Hinge bush for the sheet-steel jaws at a fire monitor's mouth. Each bush is held against the flat side of a steel collar by an M8 screw, and the jaw swings 12° on it. Start measuring at the collar's face.

At one of its two places, 5 mm of steel plate with a 12 mm hole turns on it, from 0.5 to 5.5. At the other only a 2 mm jaw wall does, from 0.5 to 2.5, and the jaw's far side keeps that one in place. The screw must be tight while the jaw moves freely, and the plates must not slide off.

Worst load is about 2,200 N across the thick stack and 300 N on the thin wall, when something holds one jaw's tip fast. Wet and unlubricated. Two per monitor, so 600 a year.

One length for both places saves a part number. The body is 6 mm long, which leaves the 5 mm stack 0.5 mm on each side. On the thin wall the spare length does no harm, since the jaw is located elsewhere.

The body is 11.9 mm across, 0.1 mm under the hole. With 2,200 N on 5 mm of plate the pressure is 2,200 / (11.9 × 5) = 37 MPa, and the thin wall sees 300 / (11.9 × 2) = 13 MPa. Phosphor bronze takes both dry and, where its thin nickel finish wears through, does not gall on stainless.

A flange 21 mm across and 2 mm thick keeps the plates on and gives the screw's head a seat. The bore is 8.4 mm, so the M8 screw clamps the bush hard to the collar and the jaw turns on the bush, not on a thread. It is turned and drilled from bar, then faced to length.

CAD program (build123d, mm):

```python
"""Short bush."""

from build123d import *

LINK_PLATE = 3
MOUTH_WIDTH = 87
BUSH_D = 12
BUSH_FLANGE = (21, 2)
JAW_WIDTH = 92
SPACER = 4
LEVER_PLATE = 6
JAW_SIDE = JAW_WIDTH / 2
BUSH_LENGTHS = [JAW_SIDE - MOUTH_WIDTH / 2 + plates + 0.5 for plates in (LINK_PLATE, SPACER + LINK_PLATE, SPACER + LEVER_PLATE)]
CLEARANCE = {3: 3.4, 4: 4.5, 5: 5.5, 6: 6.6, 8: 8.4}


def outline(points, plane=Plane.XY):
    """A closed outline through (x, y); a third number rounds that corner."""
    with BuildSketch(plane) as sketch:
        Polygon(*[p[:2] for p in points], align=None)
        for p in points:
            if len(p) > 2:
                fillet(sketch.vertices().sort_by_distance((*p[:2], 0))[0], p[2])
    return sketch.sketch


def half_section(profile):
    """The half section of a turned piece, from (diameter, z) corners."""
    return outline([(p[0] / 2, *p[1:]) for p in profile], Plane.XZ)


def turned(profile, place=Location(), mode=Mode.ADD):
    revolve(place * half_section(profile), Axis.Z.located(place), mode=mode)


def core_of(profile):
    """The profile closed along its axis."""
    return [(0, profile[0][1]), *profile, (0, profile[-1][1])]


def bush_outside(length):
    return [(BUSH_D - 0.7, 0), (BUSH_D - 0.1, 0.3), (BUSH_D - 0.1, length), (BUSH_FLANGE[0], length), (BUSH_FLANGE[0], length + BUSH_FLANGE[1] - 0.4), (BUSH_FLANGE[0] - 0.8, length + BUSH_FLANGE[1])]


length = BUSH_LENGTHS[0]

with BuildPart() as piece:
    turned(core_of(bush_outside(length)))
    Hole(CLEARANCE[8] / 2)

result = piece.part
```
